- Job: carry an omni wheel on a gearmotor's shaft and pass on the drive. Heights run outward from the gearbox face.
- Shaft: 6 mm diameter, ending at 21, with a flat 2.5 from the axis between 9 and 21.
- The gearbox boss, 12 across, ends at 6 and stands still.
- Wheel: its clamping faces lie at 20.5 and 46.5. It has a 20.3 bore and six 4.5 holes on a 40 circle. Round the inner face is a recess 88 across and 3 deep.
- Load: 50 N on the wheel, and 140 N for moments, up to 43 out; 0.5 N m running and 1.7 N m stalled, both ways.
- The wheel must run true and come off with hand tools.
- Dry rooms. Four a year.

The wheel has no other bearing, so bore, seat and face must be true to each other. That calls for turning, in 6061 aluminium, which also takes threads.

A neck 18 across starts at 7, leaving 1 mm to the fixed boss. Two M4 set screws sit in it at 11.3. Their threads span 9.3 to 13.3, so the first lands wholly on the shaft's flat and takes the torque. The second, 120 degrees round, presses on the round side, and the two push the shaft against the far side of the bore.

A flange 48 across and 6 thick ends at 20.5 and squares the wheel. Three M4 threads on the 40 circle take screws that come through the wheel from outside. A 20 mm spigot runs the full 26 mm of the wheel and centres it with 0.3 of play. Chamfers of 0.5 lead shaft and wheel on.

The part in build123d (millimetres):

```python
"""Wheel hub."""

from math import cos, radians, sin
from build123d import *

LEAD_IN = 0.5
SHAFT_D = 6
SHAFT_FLAT = 2.5
ROW_Z, ROW_GAP, COVER_T = 24, 19, 6.5
RECESS = 3
WHEEL_BOLT_R = 20
HUB_Z, HUB_NECK_D, HUB_FLANGE_D, HUB_FLANGE_T, HUB_SPIGOT_D = 7, 18, 48, 6, 20
SET_SCREW_Z, SET_SCREWS = 11.3, {90: SHAFT_FLAT, -30: SHAFT_D / 2}  # M4, by angle and tip: one on the flat, one on the round
WEB_IN, WEB_OUT = ROW_Z - COVER_T + RECESS, ROW_Z + ROW_GAP + COVER_T - RECESS
BOTTOM = (Align.CENTER, Align.CENTER, Align.MIN)


def polar(radius, angle, centre=(0, 0)):
    return centre[0] + radius * cos(radians(angle)), centre[1] + radius * sin(radians(angle))


def outline(points, mode=Mode.ADD):
    """A polygon, whichever way round its corners are given."""
    area = sum(a[0] * b[1] - b[0] * a[1] for a, b in zip(points, points[1:] + points[:1]))
    Polygon(*(points if area > 0 else points[::-1]), align=None, mode=mode)


def pegs(points, diameter, z0, z1, mode=Mode.ADD):
    with Locations(*[(x, y, z0) for x, y in points]):
        Cylinder(diameter / 2, z1 - z0, align=BOTTOM, mode=mode)


def bores(points, diameter, z0, z1):
    pegs(points, diameter, z0, z1, Mode.SUBTRACT)


WHEEL_BOLTS = [polar(WHEEL_BOLT_R, 120 * k) for k in range(3)]
HUB_PROFILE = [(HUB_NECK_D / 2 - LEAD_IN, HUB_Z), (HUB_NECK_D / 2, HUB_Z + LEAD_IN), (HUB_NECK_D / 2, WEB_IN - HUB_FLANGE_T),
               (HUB_FLANGE_D / 2 - LEAD_IN, WEB_IN - HUB_FLANGE_T), (HUB_FLANGE_D / 2, WEB_IN - HUB_FLANGE_T + LEAD_IN),
               (HUB_FLANGE_D / 2, WEB_IN - LEAD_IN), (HUB_FLANGE_D / 2 - LEAD_IN, WEB_IN), (HUB_SPIGOT_D / 2, WEB_IN),
               (HUB_SPIGOT_D / 2, WEB_OUT - LEAD_IN), (HUB_SPIGOT_D / 2 - LEAD_IN, WEB_OUT)]


def set_screw_place(angle):
    return Pos(0, 0, SET_SCREW_Z) * Rot(0, 0, angle) * Rot(0, 90, 0)


bore = SHAFT_D / 2
with BuildPart() as hub:
    with BuildSketch(Plane.XZ):
        outline(HUB_PROFILE + [(bore, WEB_OUT), (bore, HUB_Z + LEAD_IN), (bore + LEAD_IN, HUB_Z)])
    revolve(axis=Axis.Z)
    bores(WHEEL_BOLTS, 4, WEB_IN - HUB_FLANGE_T, WEB_IN)  # M4
    with Locations(*[set_screw_place(angle) for angle in SET_SCREWS]):
        Cylinder(2, HUB_NECK_D / 2, align=BOTTOM, mode=Mode.SUBTRACT)  # M4 set screws

result = hub.part
```
